Each leg of a walking exoskeleton swings sideways on an upright hinge at the waist. One of these parts closes each end of the hinge's shaft, and the lower one keeps the leg from dropping off.

Requirements, measured from the shaft's axis:
- Shaft: 18 mm in diameter, with a flat end and an M6 thread 13 mm deep.
- Lower end: a bronze bush with a 24 mm flange turns round the shaft and bears on this part.
- The hinge's barrel is 30 mm across, and nothing may stand out beyond it.
- Load: 250 N downward, from a 9 kg leg frame and a 16 kg human leg.
- Hands and clothing brush past, so nothing may catch.
- 160 a year.

This is a disc that has to overlap the bush's flange and stay inside the barrel. Any diameter between 24 and 30 mm would do. I take 28 mm, which covers the whole flange and stays 1 mm inside the barrel all round.

The thickness comes from the screw. A countersunk M6 head keeps the end smooth, and its cone is about 3.4 mm deep down to the 6.6 mm hole. At 5 mm there is still 1.6 mm of straight hole under it. An M6x16 then reaches 11 mm into the 13 mm thread.

250 N on a rim that overhangs the shaft by 5 mm is little for 6061 at this thickness, so I don't need steel. The disc is turned, drilled and countersunk from bar, with a 1.5 mm chamfer round the outer edge for hands and cloth.

The part in OpenSCAD (millimetres):

```openscad
// Hinge washer.

$fn = 96;

END_WASHER_D = 28;
END_WASHER_T = 5;
CLEAR = 6.6;  // M6

d = END_WASHER_D;
t = END_WASHER_T;
m = 6;
edge = 1.5;
eps = 0.01;

// Hole down from z = 0.
module drilled(d, depth) {
    translate([0, 0, -depth - eps])
        cylinder(d = d, h = depth + 2 * eps);
}

// For ISO 10642 heads.
module countersunk(m, depth) {
    drilled(CLEAR, depth);
    // 45 degree flank, carried on past the face
    translate([0, 0, -0.62 * m])
        cylinder(r1 = m / 2, r2 = 1.12 * m + eps, h = 0.62 * m + eps);
}

module disc() {
    hull() {
        cylinder(d = d, h = t - edge);
        cylinder(d = d - 2 * edge, h = t);
    }
}

difference() {
    disc();
    translate([0, 0, t])
        countersunk(m, t);
}
```
